Between matches a team has ten minutes to swap the two battery packs of its combat robot. This part is the door they come out through, and it also holds them in: when the robot's arm slams down backwards, the packs press on it with about 400 N.

From the wheel axle, going up the frame, the packs lie between 59 and 104 mm, and a motor below them reaches up to 25 mm. The packs' rear faces are 45 mm behind the axle. The door's seat is at 61.9 mm, and a 17 mm foam strip, 184 mm long, fills the space between. M4 threads are at 77 and 101 mm up, 125.4 mm to each side of the middle. The frame's top corner begins at 114 mm. Leave the motor air. The whole frame swings inside a circle of 135 mm radius. Two needed yearly.

Quick access and a 400 N push settle this one. It is a flat plate on four M4 screws: few enough for the pits, with no hinge or latch to be knocked open.

The packs press through the foam over 184 mm of the 250.7 mm between the screws. That bends the plate with about 16 N m. At 82 mm high and 3.04 mm thick the stress is 126 MPa, a quarter of what 7075 bears, so a hard landing does not leave it bowed. While the push lasts, its middle springs out by about 7.5 mm and the packs follow. There is room for that: with the arm down backwards the door lies almost level, about 60 mm off the floor.

The plate runs from 32 to 114 mm above the axle. That uncovers the packs fully and leaves a gap over the motor for air. Its outer top edge is 131 mm from the axle, just inside the circle. Sprung out, the middle of that edge reaches the full 135 mm, but only while the arm is down and the frame has stopped swinging.

It is laser-cut, 265.4 mm wide, with 6 mm corners and 4.5 mm screw holes, then tumbled so that its edges do not cut hands.

CAD program (CadQuery, mm):

```python
"""Battery hatch, drawn lying flat: x is the height up the frame from the wheel axle, y runs across from the middle, z = 0 is the outer face."""

import cadquery as cq

PLATE = 12.7  # half inch aluminium
CLEAR = {4: 4.5, 5: 5.5, 6: 6.6, 8: 8.4, 10: 10.5}
FRAME_TOP = 119
FRAME_CHAMFER = 5
INNER_Z = 119
GAP_Z = INNER_Z + PLATE
INNER_MID = INNER_Z + PLATE / 2
GUARD_INNER_XS = (-93, -70, 77, 101)
COVER_R = 6
HATCH_T, HATCH_FROM, HATCH_HALF = 3.04, 32, GAP_Z + 1
INNER_SCREWS = [(x, s * INNER_MID) for s in (1, -1) for x in GUARD_INNER_XS]
HATCH_SCREWS = [(x, z) for x, z in INNER_SCREWS if x > HATCH_FROM]
GUARD_END = FRAME_TOP - FRAME_CHAMFER


# Four screws free the packs; the foam strip behind the plate catches them when the arm slams down backwards
hatch = (
    cq.Workplane("XY")
    .center((HATCH_FROM + GUARD_END) / 2, 0)
    .rect(GUARD_END - HATCH_FROM, 2 * HATCH_HALF)
    .extrude(HATCH_T)
    .edges("|Z")
    .fillet(COVER_R)
)
screw_holes = cq.Workplane("XY").pushPoints(HATCH_SCREWS).circle(CLEAR[4] / 2).extrude(HATCH_T)

result = hatch.cut(screw_holes)
```
